- Joins a robot's welded lifting carriage to its left guide rail and lift belt.
- Datum: x forward from the rail's centre, z up from the lower guide block's centre, y 0 at the blocks' mounting face.
- Two guide blocks at z 0 and 330, each with M8 on 40 x 40.
- Carriage frame, inner faces also at y 0: upright tube at x 49 to 89, z 10 to 425; sill from x 39 forward, z -58 to 10. A cross beam's top is at z -38.
- Belt anchor: M6 at x 25, z 133, 165 and 197.
- Light barrier: M4 at x 53, z 58 and 82.
- Mast post's face at x -33. Limit switches at x -34, beside it, sense the plate's edge 3 mm away.
- Upper buffer strikes the top edge at x 0, z 380.
- The rails' gauge may differ from the frame's by 0.5 mm either way.
- Loads: 2.5 kN from the belt at peak, 0.66 kN·m from the overhanging carriage.
- 100 a year.

Strength isn't the difficulty: 0.66 kN·m across a section 418 tall and 10 thick gives about 2 MPa. Accuracy is. The plate is welded to tubes that will pull, yet it has to sit flat on two blocks 330 mm apart.

So I start with 12 mm 6061, the frame's own alloy, laser cut and drilled. After welding, the strip that bears on the blocks is milled back by 2 mm. A shim of 1.5 to 2.5 mm then fills the gap and takes up the difference in gauge.

The plate is 120 wide. Its rear edge at x -31 gives the switches their 3 mm and clears the post by 2. Its top edge at z 380 meets the buffer. Only a tongue 50 wide goes on up to z 425, so that the weld follows the upright to its end. The belt's anchor sits between the blocks.

The part in build123d (millimetres):

```python
"""Lift plate left, drawn flat.

x is the brief's x less 33, and y is the brief's z plus 760.
z = 0 is the blocks' mounting face, and the thickness runs from there toward the carriage's inside.
"""

from build123d import *

SIDES = (-1, 1)  # right, left
CLEAR = {2: 2.4, 2.5: 2.9, 3: 3.4, 4: 4.5, 5: 5.5, 6: 6.6, 8: 9, 10: 11, 12: 13.5}  # ISO 273 clearance holes
POST_TOP = 3052
POST_BOX_X1 = -66
RAIL_X = -33
BLOCK_HOLES = 40
LIFT_X = -36
LIFT_PULLEY_R = 40
BELT_T = 2
CAR_X0 = LIFT_X + LIFT_PULLEY_R + BELT_T
CAR_Z0 = 702
CAR_TOP = 1225
TUBE = 40
TUBE_WIDE = 50
HEAD_Z = CAR_TOP - TUBE
FLAT_H = 20
BED_Z = CAR_Z0 + FLAT_H
BLOCKS_Z, LIFT_PLATE_T, LIFT_TAB_Z = (760, 1090), 12, 1140
SHIM_T = 2
SHIM_X0 = POST_BOX_X1 + 2
BARRIER_AT = (20, 830)  # a light barrier between the lift plates sees a tote that is half way out of the tower
ANCHOR_Z = 925
ANCHOR_SCREW_X = -8
ANCHOR_SCREW_DZ = 32
CUT = Mode.SUBTRACT
CENTRE = [(0, 0)]


def corners(dx, dy, x=0, y=0):
    return [(x + i * dx, y + j * dy) for i in SIDES for j in SIDES]


def outline(points, plane=Plane.XY, corner=fillet):
    """A polygon; a third number rounds that corner."""
    turning = sum(p[0] * q[1] - q[0] * p[1] for p, q in zip(points, [*points[1:], points[0]]))
    with BuildSketch(plane) as sketch:
        Polygon(*(p[:2] for p in (points if turning > 0 else points[::-1])), align=None)
        for p in points:
            if len(p) > 2:
                corner(sketch.vertices().sort_by_distance((*p[:2], 0))[0], p[2])
    return sketch.sketch


def block(x0, x1, y0, y1, z0, z1, mode=Mode.ADD):
    with Locations(((x0 + x1) / 2, (y0 + y1) / 2, (z0 + z1) / 2)):
        Box(abs(x1 - x0), abs(y1 - y0), abs(z1 - z0), mode=mode)


def through(d, points=CENTRE, plane=Plane.XY):
    with Locations(plane), Locations(*points):
        Hole(d / 2, depth=POST_TOP)


BLOCK_SCREWS = [p for z in BLOCKS_Z for p in corners(BLOCK_HOLES / 2, BLOCK_HOLES / 2, RAIL_X, z)]
ANCHOR_SCREWS = [(ANCHOR_SCREW_X, ANCHOR_Z + k * ANCHOR_SCREW_DZ) for k in (-1, 0, 1)]


def shifted(points, x, y):
    return [(u + x, v + y) for u, v in points]


LIMIT_HOLES = [(0, s * 12) for s in SIDES]
side = 1

x1, face = CAR_X0 + TUBE_WIDE, 0 if side > 0 else LIFT_PLATE_T
with BuildPart() as plate:
    extrude(outline([(SHIM_X0, BED_Z, 8), (x1, BED_Z), (x1, HEAD_Z), (CAR_X0, HEAD_Z), (CAR_X0, LIFT_TAB_Z), (SHIM_X0, LIFT_TAB_Z, 5)]), LIFT_PLATE_T)
    block(SHIM_X0, CAR_X0, BED_Z, LIFT_TAB_Z, face, face + side * SHIM_T, CUT)
    through(CLEAR[8], BLOCK_SCREWS)
    through(CLEAR[6], ANCHOR_SCREWS)
    through(4, shifted(LIMIT_HOLES, *BARRIER_AT))

result = plate.part
```
